In the robot's right flank an ultrasonic sensor looks sideways. Your part holds it and finishes the opening in the shell.

Datum: x forward from the shell's seam, height from the floor, y outward from the robot's middle. The opening is D-shaped: 27.2 mm high at x = 40 and widening evenly to 28.2 mm at the seam, where it is open, all about height 151, with a round front end at x = 53.6. The skin round it is gently curved and lies at about y = 187 near the sensor.

The sensor's board is 42 × 28 mm. Its front lies at y = 170, and it has two holes for 2.9 mm tapping screws at x = 23, heights 141 and 161. Two transducers, 14 mm across and 11.5 mm high, stand on it at x = 12 and 34, height 151.

Fingers will poke at it. We need 2,000 a year.

The transducers end at y = 181.5, some 6 mm behind the skin, so the part becomes a shallow tray. Its 2 mm floor lies at y = 180 and has a hole for each transducer. A small raised rim round each hole supports the transducer when a finger presses beside it.

The tray's sides flare outward, which clears the sound's way and gives draft. Its outside fills the D-shaped opening with under 0.2 mm of gap and is bonded there. The front edge follows the flank's curve, so it ends flush. At the seam a wall of about 1.5 mm closes the open side of the D.

Two bosses 8 mm long reach back from the floor to the board and take its screws. The sensor is thus mounted on the bezel before both go into the shell. It is moulded in white ABS, like its surroundings.

CAD program (CadQuery, mm):

```python
"""Right sonar bezel. Here y runs to the robot's left, so the part lies at negative y, and outward is -y."""

import math
import cadquery as cq

SEAM = 0.25  # half the shadow gap between two shells
POD_OUTER = 193
POD_CROWN_Z = 100
POD_CROWN_R = 290
POD_TAPER = 3.2
SONAR_Z, SONAR_HALF, SONAR_LONG, SONAR_FLOOR, SONAR_X, SONAR_PITCH, SONAR_D = 151, 12, 52, 180, 23, 22, 14
SONAR_HIGH = 11.5


def tan(degrees):
    return math.tan(math.radians(degrees))


def polar(radius, degrees):
    return radius * math.cos(math.radians(degrees)), radius * math.sin(math.radians(degrees))


def pod_flank():
    """All that lies inside the crowned outer face of the left pod."""
    way = cq.Vector(*polar(1, -POD_TAPER), 0)
    origin = cq.Vector(0, POD_OUTER - POD_CROWN_R, POD_CROWN_Z) - way * 100
    return cq.Workplane(cq.Plane(origin, (0, 0, -1), way)).circle(POD_CROWN_R).extrude(400)


def sonar_outline(y, grow, start):
    """The D-shaped recess in the left pod at y, from x = start."""
    r, x = SONAR_HALF + grow, SONAR_LONG - SONAR_HALF
    root = r + (x - start) * tan(0.75)
    return (
        cq.Workplane("XZ", origin=(0, y, 0))
        .moveTo(x, SONAR_Z - r)
        .threePointArc((x + r, SONAR_Z), (x, SONAR_Z + r))
        .lineTo(start, SONAR_Z + root)
        .lineTo(start, SONAR_Z - root)
        .close()
        .val()
    )


def loft(*outlines):
    return cq.Workplane(obj=cq.Solid.makeLoft(list(outlines)))


POD_SONAR = cq.Plane((SONAR_X, SONAR_FLOOR - 10, SONAR_Z), (-1, 0, 0), (0, 1, 0))  # the left one


def cones(points, bottom, top, height, start=0):
    """Equal cones at points of the left sonar's plane, from start outward."""
    cone = cq.Solid.makeCone(bottom, top, height, cq.Vector(0, 0, start), cq.Vector(0, 0, 1))
    return cq.Workplane(POD_SONAR).pushPoints(points).eachpoint(lambda loc: cone.moved(loc), True)


def make_left_sonar_bezel():
    floor = SONAR_FLOOR - 2
    posts = [(0, -10), (0, 10)]
    transducers = [(-SONAR_PITCH / 2, 0), (SONAR_PITCH / 2, 0)]
    return (
        loft(sonar_outline(floor, 1.58, SEAM), sonar_outline(POD_OUTER, 1.42, SEAM + 0.16))
        .intersect(pod_flank())
        .cut(loft(sonar_outline(SONAR_FLOOR, -1.2, 1.8), sonar_outline(POD_OUTER, 0.4, 1.5)))
        .union(cones(posts, 3, 3.15, 8))
        .cut(cones(posts, 1.2, 1.12, 8.4))
        .union(cones(transducers, SONAR_D / 2 + 1.5, SONAR_D / 2 + 1.3, SONAR_HIGH - 9.5, start=9.5))  # a rim round each transducer
        .cut(cones(transducers, SONAR_D / 2 + 0.1, SONAR_D / 2 + 0.4, 20))
    )


result = make_left_sonar_bezel().mirror("XZ")
```
